A sheet-metal guard hangs round the turning joint of a robot's base, below a steel deck, and six of these parts hold it; that makes 9,000 a year. The guard is 2.5 mm thick with an inside radius of 283.5 mm, and its top edge lies 0.5 mm below the deck. Its fixing holes lie 14 mm below the deck's underside and take M8 button-head screws, 10 mm long, put in from outside. Nobody can reach behind the guard once it is up. A cable loop rolls inside, so nothing may stand more than 12 mm inward of the sheet. Someone may kick the guard, with about 500 N on one fixing.

Since the back can't be reached, the thread has to be in the lug itself. The screw has 7.5 mm left after the guard, so I use 8 mm plate: M8 gets six turns and the screw does not come out towards the cables.

The lug is flat and the guard is curved. At 22 mm wide its edges touch the sheet while the middle stands off by only 0.2 mm, which the screw pulls in. A wide lug would dent the guard or need bending.

It is laser-cut from S235 and welded to the deck by its straight end, 14 mm above the screw. A kick of 500 N bends it there with 7 N m, or 30 MPa. The weld is a fillet with 3 mm legs along the inner face and both sides; it takes the kick with about 90 MPa and stands 11.2 mm inward of the sheet. The outer face stays bare, since a fillet there would hold the guard off. The free end has 5 mm corners. At 9,000 a year a flat blank with one tapped hole keeps the cost down.

CAD program (build123d, mm):

```python
"""Guard lug. The origin is on the screw's axis, in the lug's inner face; x points up to the deck, z outward to the guard."""

from dataclasses import dataclass
from build123d import *

EDGE_BREAK = 0.3  # of the cut edges that a hand or a cable meets; those that the tumbler breaks are drawn square
PITCH = {3: 0.5, 4: 0.7, 5: 0.8, 6: 1, 8: 1.25, 10: 1.5, 12: 1.75, 16: 2, 20: 2.5}
TAP_DRILL = {3: 2.5, 4: 3.3, 5: 4.2, 6: 5, 8: 6.8, 10: 8.5, 12: 10.2, 16: 14, 20: 17.5}
CUT = Mode.SUBTRACT


def outline(*points):
    """A sketch through the corners (u, v) or (u, v, radius)."""
    with BuildSketch() as s:
        Polygon(*[p[:2] for p in points], align=None)
        for u, v, r in (p for p in points if len(p) == 3):
            fillet(s.vertices().sort_by_distance((u, v, 0))[0], r)
    return s.sketch


def turned(*profile, on=Plane.XY):
    """The profile (r, z) revolved about the plane's normal."""
    with BuildPart() as p:
        revolve(Plane.XZ * outline(*profile), Axis.Z)
    return on * p.part


@dataclass(frozen=True)
class Holes:
    """Like holes in one face. depth: of the thread or the full diameter; sink: a counterbore (across, deep); above: how far it clears over the face; fine: a fine thread's pitch; broken: its mouth lies open, and has a chamfer."""
    on: Plane
    at: tuple
    d: float
    depth: float
    tapped: bool = False
    through: bool = False
    reamed: bool = False
    sink: tuple = (0, 0)
    above: float = 0
    fine: float = 0
    broken: bool = False

    @property
    def pitch(self):
        return self.fine or PITCH[self.d]

    @property
    def drilled(self):
        return self.depth + (3 * self.pitch if self.tapped and not self.through else 0)

    @property
    def core(self):
        if self.tapped:
            return self.d - self.fine if self.fine else TAP_DRILL[self.d]
        return round(self.d) - (0.2 if self.d < 13 else 0.5) if self.reamed else self.d

    def places(self, frame, lift=0):
        """Where the screws' heads bear."""
        return [frame * self.on.location * Pos(u, v, lift - self.sink[1]) for u, v in self.at]

    def threads(self):
        return [dict(male=False, d=self.d, pitch=self.pitch, to=self.on.from_local_coords((u, v, -self.depth)), **{"from": self.on.from_local_coords((u, v, 0))}) for u, v in self.at]


CENTRE = ((0, 0),)


def drill(*rows):
    """Cuts the holes in the piece that is being built."""
    for h in rows:
        r, core, rim = h.d / 2, h.core / 2, max(h.sink[0], h.d) / 2
        mouth = [(0, h.above), *([(rim + EDGE_BREAK, 0), (rim, -EDGE_BREAK)] if h.broken else [(rim, h.above)]), *[(rim, -h.sink[1]), (r, -h.sink[1])] * (rim > r)]
        run_out = [(core, -z) for z in sorted({h.depth, h.drilled}) if core < r and not h.through]
        bit = turned(*mouth, (r, -h.depth), *run_out, (0, -h.drilled - (0 if h.through else 0.6 * core)))
        add([h.on.location * Pos(u, v) * bit for u, v in h.at], mode=CUT)


DECK_Z = 505  # height of the deck's upper face in the robot
LUG_T = 8
DECK_T = 15
DECK_LOW = DECK_Z - DECK_T
GUARD_BOLT_Z = 476
GUARD_LUG_HOLE = Holes(Plane.XY.offset(LUG_T), CENTRE, 8, LUG_T, tapped=True, through=True)
foot = DECK_LOW - GUARD_BOLT_Z

with BuildPart() as p:
    extrude(outline((foot, -11), (foot, 11), (-12, 11, 5), (-12, -11, 5)), LUG_T)
    drill(GUARD_LUG_HOLE)

result = p.part
```
